Between a ball bearing and a thrust ball bearing on one Ø17 shaft, a gap of nominally 1.0 mm has to be filled so that 2,700 N of thrust passes on to the thrust bearing. The gap differs from one assembly to the next and must be matched within 0.01 mm. On one side is the ball bearing's turning inner ring, Ø17 to about Ø22.8; its standing outer ring begins at about Ø29. On the other side is the thrust bearing's turning washer, with its ball track at Ø23.5. Everything runs in grease at up to 3,500 rpm. The product uses one, so 5,000 a year.

The inner ring ends at Ø22.8, just inside the ball track, so the washer overhangs it under the balls. A Ø26 ring reaches 1.25 mm past the track and still clears the standing outer ring by about 1.5 mm, but beyond Ø22.8 nothing backs the ring either. At 1 mm thick against the washer's 3.2 mm, it adds only some 3% to the stiffness, so the washer has to carry the overhang itself. It can: 2,700 N on a lever of 1.8 mm, from the track to the middle of the inner ring's face, stresses it to about 220 MPa, even if it is taken as 2.1 mm thick throughout, as it is under the groove. That is little for hardened bearing steel.

The bore is 17.25 mm, so the ring slides over the shaft without a press and lies flat against its neighbours.

Pressure is low: 2,700 N over about 140 mm² of inner ring face is 19 MPa. Unhardened C45 is enough. Rings are drilled and parted from bar with stock left on the thickness, tumbled, then ground on both faces to the gap measured in each assembly. The faces stay plain, which makes that last grind easy to hold parallel.

The model, in build123d:

```python
"""Spacer."""

from build123d import *

SPACER_D, SPACER_OD, SPACER_T = 17.25, 26, 1
bore = SPACER_D
outside = SPACER_OD
width = SPACER_T
corner = 0

with BuildPart() as part:
    with BuildSketch():
        Circle(outside / 2)
        Circle(bore / 2, mode=Mode.SUBTRACT)
    extrude(amount=width)
    if corner:
        chamfer(part.edges().filter_by(GeomType.CIRCLE), corner)

result = part.part
```
